- Output face and hub of an outer-rotor motor. Depths are from the output face.
- Load: four M3 screws on a 25 mm circle, and a centring boss 13 mm in diameter, 18 mm deep. 0.5 N m of torque, 0.3 N m of tilt.
- Bearings, 15 mm bore, inner rings 16.8 mm outside: at 6.5 to 10.5 and 18.7 to 22.7 mm. Below them a 0.5 mm shim and a 15 × 1 mm circlip.
- Steel ring: bore 46.6 mm, opened to 47.6 mm for the top 1 mm.
- 28 magnets, 3.5 mm wide, lie in the ring's bore with their ends at 4.5 mm. They need even spacing.
- A magnet carrier enters from below, flush at 25.5 mm: 9.97 mm across for 3.7 mm, then 9 mm.
- Fixed parts beneath: coils at 3.6 mm, radius 14.2 to 19.9; a 24 mm tube at 4 mm; a 43 mm core at 4.2 mm.
- 1,500 a year.

The boss takes up the middle, so the wall round it has to be the journal: 14.98 mm outside, 13.2 mm inside. At 0.89 mm thick it sees only about 2 MPa from the tilting load. A 16.8 mm shoulder meets the upper inner ring, and a groove near the end takes the circlip.

Aluminium 6061 keeps the rotor light. Journal and skirt are turned in one chucking, so they run true together.

The face is 2 mm thick, and 3 mm within a 30 mm circle for the M3 threads. That pad clears the coils by 0.6 mm, with its edge chamfered above them.

The rim stops on the ring's step. A 46.56 mm skirt below it is bonded in the ring's bore over about 600 mm². Slots 3.6 mm wide and 2 mm deep divide its end into 28 fingers, which space the magnets and lock the cap to them.

A 10 mm seat from below, with a shoulder, takes the magnet carrier.

The model, in CadQuery:

```python
"""Rotor cap. Its output face lies at z = 0 and the hub points down.

STACK_Z, LOWER_BEARING_Z, FINGER_Z and CLIP_Z are heights above the motor's mounting face, which lies LENGTH below the output face.
"""

import math
import cadquery as cq

BODY_D = 49
LENGTH = 33.5
EDGE = 0.3  # chamfer of outside edges and lead-ins
BREAK = 0.15  # edge break at seams
M3 = 3
CAP_D = 47.6
RIM_T, RIM_PLAY = 1, 0.1  # the rim only stops on the ring's step
SKIRT_BORE = 44  # the skirt is bonded in the magnets' bore, and its fingers key it to them
FINGER_H, FINGER_PLAY = 2, 0.1
CAP_T = 2
PAD_D, PAD_T = 30, 3  # thicker round the output threads; the load's screws go no deeper
PAD_EDGE = 0.7  # chamfer that clears the coils' heads
OUTPUT_CIRCLE, OUTPUT_MOUTH = 25, 3.2
RECESS_D, RECESS_DEPTH = 13.2, 21
RECESS_FOOT = 0.5  # chamfer at the foot of the recess
SPOT_D, SPOT_DEPTH = 11, 0.2  # spot face in its floor
HUB_LENGTH = 25.5  # from the output face
HUB_SHOULDER_D = 16.8  # bears on the upper inner ring
COLLAR_HOLE = 9.2
SHAFT_SEAT_D = 10
SHAFT_SEAT_H = 3.7
POLES = 28
STATOR_D = 43
AIR_GAP, MAGNET_T, MAGNET_H, MAGNET_W = 0.3, 1.5, 15, 3.5  # 0.7 of the pole pitch wide
BOND = 0.02  # glue line
RING_BORE = STATOR_D + 2 * (AIR_GAP + MAGNET_T)
SKIRT_D, POCKET_W = RING_BORE - 2 * BOND, MAGNET_W + FINGER_PLAY
BEARING_BORE = 15
JOURNAL_D = BEARING_BORE - 0.02  # both inner rings slide on and are bonded, so no fitting force passes the balls
SHIM_T = 0.5
CLIP_GROOVE_D, CLIP_GROOVE_W, CLIP_T = 14.3, 1.1, 1  # DIN 471 15 x 1
STACK_Z = 14
LOWER_BEARING_Z = 10.8
FINGER_Z = STACK_Z + MAGNET_H - FINGER_H  # the hub's shoulder lies level with the fingers' tips
CLIP_Z = LOWER_BEARING_Z - SHIM_T - CLIP_T
HUB_SHOULDER = LENGTH - FINGER_Z
GROOVE_TOP = CLIP_Z + CLIP_GROOVE_W - LENGTH  # the clip bears on the lower flank
DIAGONALS = (45, 135, 225, 315)


def polar(radius, angle):
    return radius * math.cos(math.radians(angle)), radius * math.sin(math.radians(angle))


OUTPUT_HOLES = [polar(OUTPUT_CIRCLE / 2, angle) for angle in DIAGONALS]


def half_section(*corners):
    """The half section of a turned piece, from corners (diameter, z) or (diameter, z, chamfer)."""
    points = []
    for i, (d, z, *size) in enumerate(corners):
        corner = cq.Vector(d / 2, z)
        if size:
            for other in (corners[i - 1], corners[(i + 1) % len(corners)]):
                side = cq.Vector(other[0] / 2, other[1]) - corner
                points.append(corner + side.normalized() * size[0])
        else:
            points.append(corner)
    return cq.Workplane("XZ").polyline([(p.x, p.y) for p in points]).close()


ledge = SPOT_DEPTH - RECESS_DEPTH
seat = SHAFT_SEAT_H - HUB_LENGTH
rim = CAP_D - RIM_PLAY
cap = half_section(
    (RECESS_D, 0, BREAK), (rim, 0, BREAK), (rim, -RIM_T), (SKIRT_D, -RIM_T), (SKIRT_D, -HUB_SHOULDER, EDGE),
    (SKIRT_BORE, -HUB_SHOULDER), (SKIRT_BORE, -CAP_T),
    (PAD_D, -CAP_T), (PAD_D, -PAD_T, PAD_EDGE), (HUB_SHOULDER_D, -PAD_T), (HUB_SHOULDER_D, -HUB_SHOULDER),
    (JOURNAL_D, -HUB_SHOULDER), (JOURNAL_D, -HUB_LENGTH, EDGE),
    (SHAFT_SEAT_D, -HUB_LENGTH, EDGE), (SHAFT_SEAT_D, seat), (COLLAR_HOLE, seat), (COLLAR_HOLE, -RECESS_DEPTH),
    (SPOT_D, -RECESS_DEPTH), (SPOT_D, ledge), (RECESS_D, ledge, RECESS_FOOT),
).revolve(360, (0, 0), (0, 1))

groove = (  # circlip groove
    cq.Workplane("XY").workplane(offset=GROOVE_TOP)
    .circle(HUB_SHOULDER_D / 2).circle(CLIP_GROOVE_D / 2)
    .extrude(-CLIP_GROOVE_W)
)
cap = cap.cut(groove)

pocket = (  # a magnet's pocket, with its lead-in
    cq.Workplane("YZ").workplane(offset=STATOR_D / 2)
    .polyline([
        (-POCKET_W / 2 - EDGE, -HUB_SHOULDER), (POCKET_W / 2 + EDGE, -HUB_SHOULDER),
        (POCKET_W / 2, EDGE - HUB_SHOULDER), (POCKET_W / 2, FINGER_H - HUB_SHOULDER),
        (-POCKET_W / 2, FINGER_H - HUB_SHOULDER), (-POCKET_W / 2, EDGE - HUB_SHOULDER),
    ]).close()
    .extrude((BODY_D - STATOR_D) / 2)
)
for i in range(POLES):
    cap = cap.cut(pocket.rotate((0, 0, 0), (0, 0, 1), i * 360 / POLES))

result = (
    cap.copyWorkplane(cq.Workplane("XY"))
    .pushPoints(OUTPUT_HOLES)
    .cskHole(M3, OUTPUT_MOUTH, 90)
)
```
